The removable tail of a foam model airplane needs a hard seat in the boom, which also guides the steering post. Datum: seat's top face, centre line; y is the station aft of the nose.

- The boom is two foam halves glued on the centre plane; the seat can be put in before they close.
- A 4 mm tailplane lies on top, clamped by two 1.7 mm thread-forming screws at (±6, 494) that reach 4.8 mm below the datum. A 2 mm peg, 2.5 long, enters at (0, 478).
- Steering post: 3.5 mm in diameter, upright at (0, 510). Its shoulder is at z −7.4, and a clip sits above z 0.1.
- Steering pushes the post fore and aft with up to 2.5 N at z −11.6. Landing pushes it up with 1 N.
- Pushrods pass below: nothing under z −8.
- Outline within ±14 mm, stations 470 to 515.
- 20,000 a year.

ABS, injection moulded, glues well and takes thread-forming screws. A 1.2 mm plate spreads the tailplane's load over soft foam.

Glue on the plate alone could peel, so a 1.6 mm keel hangs in the seam and carries two pairs of feet at z −6 to −7. The feet lie under almost 5 mm of foam, which holds the seat down. Windows in the plate let the mould form the feet's top faces without slides. Beside them the keel is only 1.1 to 1.3 mm thick.

The screw bosses are 3.8 mm thick with 1.3 mm pilots, 6 mm deep. The peg's hole is 2.15 mm.

The post turns in a bracket 7.3 mm long. Its bore is 3.6 mm at the foot and opens slightly upward for draft, so it fits closest near the side force. The bracket ends 0.1 mm above the post's shoulder, and everything stays clear of the rods.

The model, in FreeCAD:

```python
"""Tail seat. Screw bosses for the tail, the bracket in which the steering post turns, and a keel with feet in the boom. The top face is z = 0."""

import math

import FreeCAD as App
import Part
from FreeCAD import Vector

DRAFT = 1
WALL, ROOT_R = 1.2, 0.3  # thickness of the plate, radius at the roots of bosses and keel
TAIL_Z = 36
PIVOT_Y = 510
TAIL_SCREW_X, TAIL_SCREW_Y, TAIL_PEG_Y, TAIL_BOSS, TAIL_PILOT = 6, 494, 478, 3.8, 1.3
TAIL_SCREWS = [(TAIL_SCREW_X, TAIL_SCREW_Y), (-TAIL_SCREW_X, TAIL_SCREW_Y)]
SEAT_FRONT, SEAT_REAR, SEAT_HALF, SEAT_DEEP, BRACKET_D = 473, 505, 11.5, 6, 6.4
KEEL_T, FOOT_Z, FOOT_T = 1.6, 29, 1  # the tail seat's keel lies in the seam
SEAT_FEET = [(481, 491, 4.5), (497, 504, 7)]  # on the keel, trapped under the foam: front, rear, half width
POST_D = 3.5
POST_PLAY = 0.1
POST_SHOULDER = 28.6


def oblong(x0, x1, y0, y1, z):
    return Part.makePolygon([Vector(x0, y0, z), Vector(x1, y0, z), Vector(x1, y1, z), Vector(x0, y1, z), Vector(x0, y0, z)])


def tapered(x0, x1, y0, y1, z0, z1, draft=DRAFT):
    """A block with the given outline at z0, which narrows toward z1."""
    inset = abs(z1 - z0) * math.tan(math.radians(draft))
    end = oblong(x0 + inset, x1 - inset, y0 + inset, y1 - inset, z1)
    return Part.makeLoft([oblong(x0, x1, y0, y1, z0), end], True, True)


def boss(d, z0, z1, draft=DRAFT):
    """A round boss of diameter d at z0, which narrows toward z1, below it."""
    tip = d / 2 - (z0 - z1) * math.tan(math.radians(draft))
    return Part.makeCone(tip, d / 2, z0 - z1, Vector(0, 0, z1))


def bore(d, z0, z1, lead):
    """A plain hole from its mouth at z0 down to z1, with a lead-in chamfer."""
    mouth = Part.makeCone(d / 2, d / 2 + lead, lead, Vector(0, 0, z0 - lead))
    return mouth.fuse(Part.makeCylinder(d / 2, z0 - lead - z1, Vector(0, 0, z1)))


def roots(part, z):
    """The inside corners where bosses and ribs stand on the flat face at height z."""
    faces = [f for f in part.Faces if isinstance(f.Surface, Part.Plane) and abs(f.CenterOfMass.z - z) < 0.01]
    return [edge for face in faces for wire in face.Wires if not wire.isSame(face.OuterWire) for edge in wire.Edges]


def seat_outline():
    """The port edge of the seat's plate, as (x, y)."""
    return [(4.5, SEAT_FRONT), (SEAT_HALF, TAIL_SCREW_Y + 4), (SEAT_HALF, SEAT_REAR)]


def both_sides(points):
    return [*points, *[(-x, y) for x, y in points[::-1]]]


def sheet(points):
    """A flat piece with the plate's thickness, its top at z = 0."""
    corners = [Vector(x, y, 0) for x, y in points]
    return Part.Face(Part.makePolygon(corners + corners[:1])).extrude(Vector(0, 0, -WALL))


def seat_windows():
    """Through the tail seat's plate, down to the middle of its feet: the mould forms the feet's top faces through them."""
    z = FOOT_Z + FOOT_T / 2 - TAIL_Z
    windows = []
    for front, rear, half in SEAT_FEET:
        window = tapered(KEEL_T / 2 - 0.15, half + 0.15, front - 0.15, rear + 0.15, z, z + TAIL_Z - FOOT_Z, -DRAFT)
        windows += [window, window.mirror(Vector(0, 0, 0), Vector(1, 0, 0))]
    return windows


def post_bush():
    """The post's bearing in the tail seat, closest at its foot, near the steering force."""
    heel, r = POST_SHOULDER + 0.1 - TAIL_Z, (POST_D + POST_PLAY) / 2
    foot = Part.makeCone(r + 0.2, r, 0.2, Vector(0, PIVOT_Y, heel))
    bearing = Part.makeCone(r, r - heel * math.tan(math.radians(0.55)), -heel - 0.2, Vector(0, PIVOT_Y, heel + 0.2))
    return foot.fuse(bearing)


heel = POST_SHOULDER + 0.1 - TAIL_Z

plate = sheet(both_sides(seat_outline()))
plate = plate.makeFillet(2, [e for e in plate.Edges if abs(e.Length - WALL) < 1e-4])
neck = sheet(both_sides([(SEAT_HALF - 2.5, SEAT_REAR), (2.4, PIVOT_Y + 2.5)]))
eye = Part.makeCylinder(BRACKET_D / 2 + 0.4, WALL, Vector(0, PIVOT_Y, -WALL))
seat = plate.multiFuse([neck, eye]).removeSplitter()

keel = tapered(-KEEL_T / 2, KEEL_T / 2, TAIL_PEG_Y, PIVOT_Y, -WALL, FOOT_Z - TAIL_Z)
seat = seat.fuse(keel).removeSplitter()

bosses = [
    boss(BRACKET_D, -WALL, heel).translated(Vector(0, PIVOT_Y, 0)),
    boss(4.4, -WALL, -3 - WALL).translated(Vector(0, TAIL_PEG_Y, 0)),
]
for x, y in TAIL_SCREWS:
    bosses.append(boss(TAIL_BOSS, -WALL, -SEAT_DEEP).translated(Vector(x, y, 0)))
seat = seat.multiFuse(bosses).removeSplitter()
seat = seat.makeFillet(ROOT_R, roots(seat, -WALL))

seat = seat.cut(seat_windows()).removeSplitter()

feet = [
    Part.makeBox(2 * half, rear - front, FOOT_T, Vector(-half, front, FOOT_Z - TAIL_Z))
    for front, rear, half in SEAT_FEET
]
seat = seat.multiFuse(feet).removeSplitter()

holes = [post_bush(), boss(2.15, 0, -3, 2).translated(Vector(0, TAIL_PEG_Y, 0))]
for x, y in TAIL_SCREWS:
    holes.append(bore(TAIL_PILOT, 0, -SEAT_DEEP, 0.25).translated(Vector(x, y, 0)))
seat = seat.cut(holes).removeSplitter()

result = seat
Part.show(result)
```
